This part carries everything in a 1U rack power bar and closes its rear, ends, top and bottom. Datum: middle of the product's front face; x across, y back, z up; mm.

- Front cover: a U, 446 wide, 41.2 high inside, 43.6 outside, ending at y 25. M3 screws at x -75 and 106, y 16.5, top and bottom.
- Rack ears on the end faces, x ±223: M4 at y 13.5 and 43.5, z ±10.
- Rear face at y 57:
  - four outlet gangs at x 118, 21.5, -75, -171.5, snapping into 74 x 33.3 openings in a 1.2 panel
  - cord clamp: 16 spigot at x 193, z 0; 2.9 screws at (200.3, 10) and (185.7, -10)
  - M4 earth stud at x 168, z -10
  - tray: M3 threads at x ±216, z ±11
- Loads: 156 N cord pull; 100 N down on the rear top edge.
- Earthed; indoors; 20,000 a year.

The snap-in gangs set the sheet at 1.2, and galvanised steel keeps the bare earth seats from rusting. Top and bottom flanges step down at 30 degrees and run forward as lips to y 10, 0.25 under the cover, so the outside stays level.

M3 and M4 threads would get under three turns in this sheet, so the holes are 4.2 and 5.4 for clinch nuts.

The end walls fold from the rear wall. Alone they would hang on one bend, so each has tabs 20 wide that lie 0.25 inside the flanges. The lower tab is screwed from below with a flush M3; the upper one backs the top flange. The tabs start at y 33, behind the lips' step, so they can swing in when the end walls are folded last.

A progressive die does the piercing, lips and tabs. Flanges and end walls go to the brake, because the lips would lock on a die's punch. Reliefs at the rear corners reach 0.8 past the bends.

CAD program (FreeCAD, mm):

```python
"""Rear shell."""

import math
import FreeCAD as App
import Part
from FreeCAD import Vector

WIDTH, HEIGHT, DEPTH = 446, 43.6, 57
SHEET, BEND = 1.2, 1.0
SEAM, LIP_Y, JOG = 25, 10, 30  # the lips step down at JOG degrees and run under the front shell
LAP_PLAY = 0.25  # between sheets that lap, for two coats and the bends' scatter
END_Y, RELIEF = 2.5, 0.8  # end walls
END_TAB_Y, END_TAB_L, END_SCREW = (33, 53), 15, (214.5, 38)  # their tabs swing in between the flanges, behind the lips' step, and are screwed from below
SCREW_X, SCREW_Y = (-75, 106), 16.5  # the same two screws underneath
TRAY_X, TRAY_Z = 216, 11  # threads for a cord retention tray
M3 = {"d": 3, "pitch": 0.5, "length": 5, "head": 5, "clear": 3.4}  # small-head case screws
CLINCH_M3 = {"d": 3, "across": 6.3, "height": 1.5, "hole": 4.2, "shank": 0.9}  # self-clinching nuts
CLINCH_M4 = {"d": 4, "across": 7.9, "height": 2, "hole": 5.4, "shank": 0.9}
EAR_SCREWS = (30, 20)
WAYS, PITCH, GANGS, GANG_PITCH, GANG_X = 3, 24.4, 4, 96.5, 118
SLEEVE = (PITCH, 32.8, 6.8, 0)
WINDOW = (WAYS * PITCH + 0.8, SLEEVE[1] + 0.5)  # nylon swells along the gang
STUD_X = 168
STUD_Z = -10
STUD_D = 4
CLAMP_X = 193
CLAMP_TAIL_D = 16
CORD_HOLE = CLAMP_TAIL_D + 0.4
CLAMP_HOLE_D = 3.2
WALL_SCREW = (-10, 7.3)
TOP, REAR, END = (HEIGHT - SHEET) / 2, DEPTH - SHEET / 2, (WIDTH - SHEET) / 2
LAP, JOG_Y = TOP - SHEET - LAP_PLAY, SEAM + SHEET / 2 + LAP_PLAY
END_H = 2 * (LAP - BEND) - SHEET
FLANGE_LINE = [(LIP_Y, LAP), (JOG_Y, LAP), (JOG_Y + (TOP - LAP) / math.tan(math.radians(JOG)), TOP), (REAR, TOP)]
REAR_LINE = [(y, -z) for y, z in FLANGE_LINE] + FLANGE_LINE[::-1]
END_LINE = [(-END, END_Y), (-END, REAR), (END, REAR), (END, END_Y)]
END_TAB_LINE = [(WIDTH / 2 - END_TAB_L, -LAP), (END, -LAP), (END, LAP), (WIDTH / 2 - END_TAB_L, LAP)]
END_SCREWS = [(side * END_SCREW[0], END_SCREW[1]) for side in (1, -1)]
GANG_PLACES = [(GANG_X - k * GANG_PITCH, 0) for k in range(GANGS)]
WALL_SCREWS = [(CLAMP_X + side * WALL_SCREW[1], -side * WALL_SCREW[0]) for side in (1, -1)]

X, Y, Z = Vector(1, 0, 0), Vector(0, 1, 0), Vector(0, 0, 1)


def strip(points, axis, t, bend):
    """The section of a sheet of thickness t, bent along its middle line with one inside radius."""
    steps = [(b - a).normalize() for a, b in zip(points, points[1:])]
    normals = [axis.cross(s) for s in steps]
    radius = bend + t / 2
    left, right = [], []
    for i, p in enumerate(points[1:-1]):
        u, v = steps[i], steps[i + 1]
        turn = math.copysign(1, u.cross(v).dot(axis))
        setback = radius * math.tan(u.getAngle(v) / 2)
        start, end = p - u * setback, p + v * setback
        centre = start + normals[i] * (turn * radius)
        outward = (p - centre).normalize()
        for arcs, d in ((left, t / 2), (right, -t / 2)):
            arcs.append((start + normals[i] * d, centre + outward * (radius - turn * d), end + normals[i + 1] * d))

    first, last = normals[0] * (t / 2), normals[-1] * (t / 2)
    a, b = points[0] + first, points[0] - first
    c, d = points[-1] + last, points[-1] - last
    edges = []
    at = a
    for start, mid, end in left:
        edges += [Part.LineSegment(at, start).toShape(), Part.Arc(start, mid, end).toShape()]
        at = end
    edges += [Part.LineSegment(at, c).toShape(), Part.LineSegment(c, d).toShape()]
    at = d
    for start, mid, end in reversed(right):
        edges += [Part.LineSegment(at, end).toShape(), Part.Arc(end, mid, start).toShape()]
        at = start
    edges += [Part.LineSegment(at, b).toShape(), Part.LineSegment(b, a).toShape()]
    return Part.Face(Part.Wire(edges))


def rear_opening(x, z, width, height):
    """A rectangle through the rear wall, with rounded corners."""
    box = Part.makeBox(width, SHEET, height, Vector(x - width / 2, DEPTH - SHEET, z - height / 2))
    corners = [e for e in box.Edges if abs(e.Vertexes[0].Y - e.Vertexes[1].Y) > SHEET / 2]
    return box.makeFillet(SHEET / 2, corners)


def rear_hole(x, z, d):
    """A round hole through the rear wall."""
    return Part.makeCylinder(d / 2, SHEET, Vector(x, DEPTH - SHEET, z), Y)


shell = strip([Vector(-WIDTH / 2, y, z) for y, z in REAR_LINE], X, SHEET, BEND).extrude(X * WIDTH)

# corner reliefs
corner = BEND + SHEET
reliefs = [rear_opening(x, 0, 2 * (corner + RELIEF), HEIGHT - 2 * corner) for x in (-WIDTH / 2, WIDTH / 2)]
shell = shell.cut(reliefs)

# end walls
walls = strip([Vector(x, y, -END_H / 2) for x, y in END_LINE], Z, SHEET, BEND).extrude(Z * END_H)
tab = strip([Vector(x, END_TAB_Y[0], z) for x, z in END_TAB_LINE], Y, SHEET, BEND).extrude(
    Y * (END_TAB_Y[1] - END_TAB_Y[0])
)
shell = shell.fuse([walls, tab, tab.mirror(Vector(0, 0, 0), X)]).removeSplitter()

# rear wall openings
windows = [rear_opening(x, z, *WINDOW) for x, z in GANG_PLACES]
rear_holes = [rear_hole(CLAMP_X, 0, CORD_HOLE), rear_hole(STUD_X, STUD_Z, STUD_D)]
rear_holes += [rear_hole(x, z, CLAMP_HOLE_D) for x, z in WALL_SCREWS]
rear_holes += [rear_hole(x, z, CLINCH_M3["hole"]) for x in (-TRAY_X, TRAY_X) for z in (-TRAY_Z, TRAY_Z)]
shell = shell.cut(windows + rear_holes)

# clinch nut holes in the lips, the end tabs and the end walls
lip_holes = [Part.makeCylinder(CLINCH_M3["hole"] / 2, HEIGHT, Vector(x, SCREW_Y, -HEIGHT / 2)) for x in SCREW_X]
tab_holes = [
    Part.makeCylinder(CLINCH_M3["hole"] / 2, SHEET, Vector(x, y, -LAP - SHEET / 2)) for x, y in END_SCREWS
]
ear_holes = [
    Part.makeCylinder(
        CLINCH_M4["hole"] / 2,
        WIDTH,
        Vector(-WIDTH / 2, DEPTH / 2 + i * EAR_SCREWS[0] / 2, j * EAR_SCREWS[1] / 2),
        X,
    )
    for i in (-1, 1)
    for j in (-1, 1)
]
shell = shell.cut(lip_holes + tab_holes + ear_holes)

# end screws, from below
for x, y in END_SCREWS:
    place = Vector(x, y, -HEIGHT / 2)
    hole = Part.makeCylinder(M3["clear"] / 2, SHEET, place)
    sink = Part.makeCone(M3["head"] / 2, 0, M3["head"] / 2, place)  # 90 degrees
    shell = shell.cut(hole.fuse(sink))

result = shell.removeSplitter()
Part.show(result)
```
